One of two upright cheeks that carry a small arm's shoulder shaft. Datum: the shaft's axis, and the end face of the spacer between the cheeks.

The 8 x 22 x 7 bearing's outer face lies 9 outside the datum. The other bearing locates the shaft, so this one must float. A 13 mm collar reaches its inner ring from inside.

The cheek stands on a disc 46.4 below the axis. The disc is 112 across, with its centre 27 behind and 19 inside the datum. M4 screws rise 6 mm into the cheek, 58 behind and 9 ahead, 4.5 outside the datum. The spacer has M3 threads 42 below, at 6 behind and 1.5 ahead.

A 2.5 mm pin, 19 above the axis, passes through to lock the arm during assembly. Ten trim studs with 4 mm pegs, 3.5 long, go outside: four 17 below, from 42 behind at 10.5 pitch; six 30 below, from 42 behind at 8.6.

The bearing load is 80 N. Outdoors; ten a year.

Thickness comes first. The bearing needs 7 mm, 0.5 of float and a lip behind it, and the M4 inserts need 5 mm holes with 2 mm of wall each side. Both come to 9 mm, so the cheek fits flush between spacer and bearing face.

The head is a 26 mm radius about the axis. It runs down to a foot 80 long that stays on the disc and spreads the screws 67 apart. At 80 N, 46.4 up, the rear or front insert sees 80 × 46.4 / 67 = 55 N. A 12 mm fillet eases the neck in front.

I print it in PETG with the bearing side up, then bore the seat to 22.04. It is 7.5 deep, which lets the bearing float, and an 18 mm hole behind it clears the collar. The studs get 4.2 holes, 4 deep, and the pin its through hole. Three more shallow holes mark the face.

The model, in FreeCAD:

```python
"""Near cheek. The shaft's axis is z, which points outside; x points ahead and y up. The spacer's end face, the datum, lies on z = 19."""

import math
import FreeCAD as App
import Part
from FreeCAD import Vector

Y, Z = Vector(0, 1, 0), Vector(0, 0, 1)
SLIP = 0.04  # on the diameter of a machined bearing seat
EDGE = 0.5  # chamfer and lead-in
BEARING_608 = (8, 22, 7)
BASE_H, RING_H, DISC_GAP, DISC_T = 14, 4, 0.6, 7
DISC_TOP = BASE_H + RING_H + DISC_GAP + DISC_T
SHOULDER_UP = 72
CHEEK_R, CHEEK_FOOT, NEAR_CHEEK = 26, (-66, 14), (19, 28)
CHEEK_LOW = DISC_TOP - SHOULDER_UP
CHEEK_BLEND = 12
CHEEK_HOLES = [(19 * math.cos(math.radians(a)), 19 * math.sin(math.radians(a))) for a in (90, 210, 330)]
SETTING_PIN_D = 2.5  # through the near cheek's top hole, it holds the upper arm folded while the gears are timed
CHEEK_REAR_HOLE = (-57, -33)
CHEEK_SCREWS_X, SPACER_SCREWS_AT = (-58, 9), [(-6, -42), (1.5, -42)]
STUD_PEG = 4
STUDS_AT = [(-42 + 10.5 * k, -17) for k in range(4)] + [(-42 + 8.6 * k, -30) for k in range(6)]
NEAR_SEAT_L = BEARING_608[2] + EDGE
CLEARANCE = {3: 3.4, 4: 4.5}


def ring_of(radius, angles):
    return [(radius * math.cos(math.radians(a)), radius * math.sin(math.radians(a))) for a in angles]


def holes(points, d, depth, top):
    """Cylinders that go down from the level top."""
    return [Part.makeCylinder(d / 2, depth, Vector(x, y, top - depth), Z) for x, y in points]


def lead_in(d, top, size=EDGE):
    """A chamfer on the mouth of a bore."""
    return Part.makeCone(d / 2 - 0.1, d / 2 + size, size + 0.1, Vector(0, 0, top - size - 0.1), Z)


def cheek(inner, outer, depth):
    """A cheek between two levels, with the seat of its 608 bearing on the outer side."""
    rear, front = CHEEK_FOOT
    thickness = outer - inner
    crown = [Vector(x, y, inner) for x, y in ring_of(CHEEK_R, (-46, 50, 140))]
    arc = Part.Arc(*crown).toShape()
    foot = Part.makePolygon([
        crown[2],
        Vector(rear, CHEEK_LOW + 10, inner),
        Vector(rear, CHEEK_LOW, inner),
        Vector(front, CHEEK_LOW, inner),
        Vector(front, CHEEK_LOW + 10, inner),
        crown[0]])
    plate = Part.Face(Part.Wire([arc] + foot.Edges)).extrude(Z * thickness)

    necks = [p + Z * (thickness / 2) for p in (crown[0], Vector(front, CHEEK_LOW + 10, inner))]
    blends = [e for e in plate.Edges if any(e.CenterOfMass.distanceToPoint(p) < 0.01 for p in necks)]
    plate = plate.makeFillet(CHEEK_BLEND, blends)

    plate = plate.cut(holes([(0, 0)], BEARING_608[1] + SLIP, depth, outer)[0])
    plate = plate.cut(holes([(0, 0)], BEARING_608[1] - 4, thickness, outer)[0])
    return plate.cut(lead_in(BEARING_608[1] + SLIP, outer))


inner, outer = NEAR_CHEEK
plate = cheek(inner, outer, NEAR_SEAT_L)

cutters = holes(SPACER_SCREWS_AT, CLEARANCE[3], outer - inner, outer)
cutters += holes(STUDS_AT, STUD_PEG + 0.2, STUD_PEG, outer)
cutters += holes(CHEEK_HOLES[1:] + [CHEEK_REAR_HOLE], SETTING_PIN_D, 3, outer)
cutters += holes(CHEEK_HOLES[:1], SETTING_PIN_D, outer - inner, outer)
# M4 heat-set inserts in the foot, 6 long
cutters += [Part.makeCylinder((4 + 1) / 2, 6 + 1, Vector(x, CHEEK_LOW, sum(NEAR_CHEEK) / 2), Y) for x in CHEEK_SCREWS_X]

result = plate.cut(cutters)
Part.show(result)
```
